- Plain bearing for a slow tilt joint that swings through 90° all day under load.
- Shaft: plated steel, Ø21.94, carried by two outer ears.
- Housing: a steel boss bored to Ø25, 22 mm long. The bush enters from the outer end, which is the datum.
- The ear's face is 2.57 mm outside the datum. Side loads between boss and ear must not rub steel on steel.
- Radial load: up to 3.7 kN per bush.
- Rented machines get little greasing, and a worn bush has to be replaceable.
- Two per machine, 400 a year.

High load at very low speed, with poor greasing, suits phosphor bronze. The bush is turned from bar and pressed in, so the repair yard can press out a worn one.

A Ø31 flange, 2 mm thick, sits between boss and ear. It takes the side load and leaves 0.57 mm of play on each side of the joint. The body goes 18 mm into the 22 mm boss. With the flange that makes 20 mm of bearing length, and 3,700 / (22 × 20) is about 8 MPa.

The outside is 25.06 mm, an interference of 0.06 mm, with a 1 mm taper to start it straight. Pressing closes the bore by about the same amount, so I turn it to 22.06 mm; it ends near 22.00 and runs with about 0.06 mm of clearance on the shaft.

The model, in OpenSCAD:

```openscad
// Pivot bush.

$fn = 96;

PRESS = 0.06;  // interference of the bush in its boss
SHAFT_D = 22;
BUSH_D = 25;
BUSH_L = 18;
BUSH_FLANGE_D = 31;
BUSH_FLANGE = 2;

BUSH_OUT = [
    [BUSH_FLANGE_D / 2, -BUSH_FLANGE],
    [BUSH_FLANGE_D / 2, 0],
    [(BUSH_D + PRESS) / 2, 0],
    [(BUSH_D + PRESS) / 2, BUSH_L - 1],
    [BUSH_D / 2 - 0.3, BUSH_L]
];
BUSH_BORE = SHAFT_D + PRESS;
BUSH_IN = [
    [BUSH_BORE / 2 + 0.3, BUSH_L],
    [BUSH_BORE / 2, BUSH_L - 0.3],
    [BUSH_BORE / 2, 0.3 - BUSH_FLANGE],
    [BUSH_BORE / 2 + 0.3, -BUSH_FLANGE]
];

rotate_extrude()
    polygon(concat(BUSH_OUT, BUSH_IN));
```
